A circuit breaker 18 mm wide needs a front panel that carries its printed rating, so that one case can serve several ratings. The panel sits on a flat face of the case: measured up from that face's lower edge, a round handle housing begins at 15.2 mm, and an opening 11.3 mm wide and 3.3 mm high is centred at 11.2 mm, in a wall 1.2 mm thick with 3 mm free from the face inwards. The handle leaves 7 mm in front of the face; the panel is pushed on last, without tools, must not come off by hand, works in air up to 60 °C, and is needed 1,000,000 times a year.

The panel has to snap on through a single opening and give a smooth face for print. I mould it in flame-retardant PA6, which is tough enough for snap legs.

It is a hollow wedge, 18 mm wide and 15 mm long, so it stops 0.2 mm short of the handle housing. It stands 3.5 mm high at the lower end and 5 mm at the upper, inside the 7 mm allowed. Coring it from behind leaves sides of 1.1 mm and a front of about the same thickness, which keeps sink marks out of the printed face except over the legs.

Two legs, 3 mm wide, stand 5.6 mm each side of the middle. Each has a 0.5 mm barb that springs in past the opening's edge and hooks 1.25 mm behind the face, just behind the 1.2 mm wall. Above the wall each leg is thicker, and that shoulder rests on the case. The legs are still 1.3 mm thick where they meet the 1.1 mm front, about twice what it can hide, so each leaves a sink mark in the face. The print must keep clear of both: more than 9 mm above the lower end, it stays within 4 mm of the middle. The barbs need two slides in the mould; the rest draws straight.

The part in build123d (millimetres):

```python
"""Rating cover."""

from build123d import *

HALF_WIDTH = 9
WALL = 1.2
RIB = 1.1
DRAFT = 0.6
INNER = 7.9
LEG_OUT, LEG_THICK, LEG_WIDE, BARB = 5.6, 0.75, 3, 0.5  # snap legs
COVER_LEG = 11.2


def outline(*points):
    """A face from corners (x, y) or (x, y, radius)."""
    area = sum(a[0] * b[1] - a[1] * b[0] for a, b in zip(points, points[1:] + points[:1]))
    face = Face(Wire.make_polygon([p[:2] for p in (points if area > 0 else points[::-1])]))
    for p in (p for p in points if len(p) > 2):
        face = face.fillet_2d(p[2], [face.vertices().sort_by_distance((*p[:2], 0))[0]])
    return face


def patch(x0, x1, y0, y1):
    return outline((x0, y0), (x1, y0), (x1, y1), (x0, y1))


def drafted(profile, z0, z1, mode=Mode.ADD, draft=DRAFT):
    """Extrudes a profile from z0, narrowing towards z1."""
    for face in profile.faces():
        solid = Solid.extrude(face.translate((0, 0, z0)), (0, 0, z1 - z0))
        if draft:
            solid = solid.draft(solid.faces().sort_by(Axis.Z)[1:-1], Plane((0, 0, z0), z_dir=(0, 0, z1 - z0)), draft)
        add(solid, mode=mode)


def across(points, half, mode=Mode.ADD):
    """Extrudes a side profile of corners (Y, Z) to both sides."""
    extrude(Plane.YZ * outline(*points), half, dir=(1, 0, 0), both=True, mode=mode)


def snap_legs(y, root, seat, catch, out=LEG_OUT, wide=LEG_WIDE):
    """Two legs from Z = root that hook behind the wall of the case at Z = catch."""
    inside, barb = out - LEG_THICK, out + BARB
    for s in (-1, 1):
        leg = [(inside, root), (inside + 0.1, catch - 1.2), (out - 0.1, catch - 1.2), (barb, catch - 0.3), (barb, catch),
               (out, catch), (out, seat), (barb, seat), (barb + 0.1, root)]
        blade = Solid.extrude(Plane.XZ.offset(wide - y) * outline(*[(s * x, z) for x, z in leg]), (0, 2 * wide, 0))
        taper = Solid.extrude_taper(patch(-8, 8, y - wide / 2, y + wide / 2), (0, 0, root - catch + 2), DRAFT)
        add(blade & taper.mirror(Plane.XY).translate((0, 0, root)))


long, low, top = 15, (0.7, 3.5), (14.6, 5)
with BuildPart() as cover:
    across([(0, 0), low, top, (long, 0)], HALF_WIDTH)
    drafted(patch(-HALF_WIDTH, HALF_WIDTH, -1, long + 1), 0, 6, Mode.INTERSECT)
    fillet(cover.faces().sort_by(Axis.Z)[-1].edges(), 0.7)
    with BuildPart(mode=Mode.SUBTRACT):
        across([(RIB, 0), (low[0] + 0.9, low[1] - 1), (top[0] - 1, top[1] - WALL), (long - RIB, 0)], HALF_WIDTH)
        drafted(patch(-INNER, INNER, 0, long), 0, 6, Mode.INTERSECT)
    snap_legs(COVER_LEG, 3.8, 0, -WALL - 0.05)

result = cover.part
```
